Each jaw of a small gripper swings on a pin, and the jaws are what wears, so the repair shop must be able to draw the pin with simple tools. It must not creep out by itself.

Measured from the outer face of the first cheek plate: the plates are 3 mm thick with 5 mm holes, and the second one's outer face is at 26 mm. Between them the jaw is 19.6 mm wide with a 5.03 mm bore. It turns through 12° and back at every shot, in three shifts, without regular oiling.

At full pressure the jaw loads the pin with 290 N. A stuck sprue also tries to tilt the jaw, and together they put about 240 N on the pin at one plate. Two per gripper makes 1,600 a year.

Strength asks little here. At one plate, 240 N on 19.4 mm² is 12 MPa in shear. Wear asks more, because the jaw rocks on the pin dry at every shot. I turn it from 42CrMo4, which is harder wearing than plain bar.

The shank is 4.97 mm. That leaves 0.03 mm in the plates and 0.06 mm in the jaw, so the pin pushes out by hand and the jaw turns freely.

A head, 8 mm across and 1.5 mm thick, stops it on one side. On the other, a groove of 4 mm diameter and 0.8 mm width takes a standard 0.7 mm E-clip. The groove starts 26.2 mm from the head, so the clip sits just outside the second plate and doesn't squeeze the plates together.

Beyond the groove, 1.5 mm of full diameter backs the clip. The end has a 0.3 mm chamfer to find the holes. To change a jaw, the fitter pulls the clip and pushes the pin back.

The model, in CadQuery:

```python
"""Jaw pin. Origin under its head."""

import cadquery as cq

LEAD = 0.5
GRIP_T = 26
JAW_PIN = 5
CLIP_GROOVE = (4, 0.8)
JAW_PIN_HEAD = (8, 1.5)


d = JAW_PIN - 0.03
result = (
    cq.Workplane("XY")
    .circle(JAW_PIN_HEAD[0] / 2)
    .extrude(-JAW_PIN_HEAD[1])
    .faces("<Z")
    .chamfer(LEAD)
    .faces(">Z")
    .workplane()
    .circle(d / 2)
    .extrude(GRIP_T + 0.2)
    .faces(">Z")
    .workplane()
    .circle(CLIP_GROOVE[0] / 2)
    .extrude(CLIP_GROOVE[1])
    .faces(">Z")
    .workplane()
    .circle(d / 2)
    .extrude(1.5)
    .faces(">Z")
    .chamfer(0.3)
)
```
